Two of these form the ends of a tea box's tray-shaped lid, and they must also stop it when it opens; 4,000 are needed a year. Put the datum on the lid panel's inner face at mid-depth, x to the rear, y away from the panel. The 3 mm panel ends at x = 79.5 mm and has openings of 12.25 x 5.25 mm at x = ±40. The front strip's inner face is at x = -72.5; it is 5 mm thick, with an opening 5.25 mm wide and 6.25 mm high centred at y = 7.5. The back strip's tab, 5 mm thick and 6 mm high, passes through this part at x = 75, y = 7.5. The free edge is at y = 15 and the hinge axis at x = 77.5, y = 15.25. The lid should stop 100° from closed, on a firm spot in the box's upright rear face, 13.8 to 24.7 mm straight below the axis and 5 mm wide. A 10 N push acts 157 mm from the axis, and one part may take it all. The stop may stand out up to 40 mm behind the box; the open lid itself leans back 45 mm. Dark wood look, edges included.

The stop can be part of this strip's own outline, so it costs no extra piece: the rim runs on about 22 mm behind the box as a tapering horn. Its toe is set 23 mm from the hinge axis and rounded to 2.5 mm, so at 100° it touches 20.5 mm below the axis, well inside the firm spot.

There it presses with 10 x 157 / 20.5 = 77 N. The weakest place is the slot for the back strip's tab, where 8.75 mm of the 15 mm height remains. At the slot's far end, bending is about 77 x 24 / 174 = 11 MPa, against about 23 MPa for standard MDF.

The part is laser-cut from 5 mm MDF with wood decor on both faces, so the horn's edges are dark as well. A 5 mm tab, 6 mm high, ends flush in the front strip, and two feet 2.8 mm long enter the panel.

The part in FreeCAD (millimetres):

```python
"""Side rim."""

from math import cos, radians, sin
import FreeCAD as App
import Part
from FreeCAD import Vector

DEPTH = 155
WALL = 5
RIM_H = 15
LIP = 2
RIM_TAB = 6
FOOT, FOOT_H = 12, 2.8              # tabs into the panels, short enough for thin board
FOOT_PITCH = 80
PLAY = 0.25                         # glue room round a tab
INSIDE = DEPTH - 2 * WALL
GAP = 0.5                           # between lid and base at the hinge line
OPEN = 100
HORN_L, HORN_TIP, HORN_R = 23, 6, 2.5               # length from the hinge pins, width and rounding of the tip


def polar(radius, angle):
    return Vector(radius * cos(radians(angle)), radius * sin(radians(angle)), 0)


def plate(length, height, x, y):
    """A piece of board centred on x, y."""
    return Part.makeBox(length, height, WALL, Vector(x - length / 2, y - height / 2, 0))


def feet(pitch):
    return [plate(FOOT, 2 * FOOT_H, x, 0) for x in (-pitch / 2, pitch / 2)]


def end_wall(height, tab):
    """A strip with a tab at each end and two tabs for its panel."""
    strip = plate(INSIDE, height, 0, height / 2)
    tabs = plate(DEPTH, tab, 0, height / 2)
    return strip.multiFuse([tabs] + feet(FOOT_PITCH))


toe = Vector(DEPTH / 2, RIM_H + GAP / 2, 0) + polar(HORN_L, 90 - OPEN)
heel = toe + polar(HORN_TIP, -OPEN)
outline = [
    Vector(INSIDE / 2, 0, 0), Vector(DEPTH / 2 + LIP, 0, 0), heel, toe,
    Vector(DEPTH / 2, RIM_H, 0), Vector(INSIDE / 2, RIM_H, 0),
]
horn = Part.Face(Part.makePolygon(outline + outline[:1])).extrude(Vector(0, 0, WALL))
tip_edges = [
    e for e in horn.Edges
    if e.BoundBox.ZLength > WALL / 2 and e.CenterOfMass.x > (DEPTH + HORN_L) / 2
]
horn = horn.makeFillet(HORN_R, tip_edges)

slot = plate(WALL + PLAY, RIM_TAB + PLAY, (DEPTH - WALL) / 2, RIM_H / 2)
rim = end_wall(RIM_H, RIM_TAB).fuse(horn).cut(slot).removeSplitter()

result = rim
Part.show(result)
```
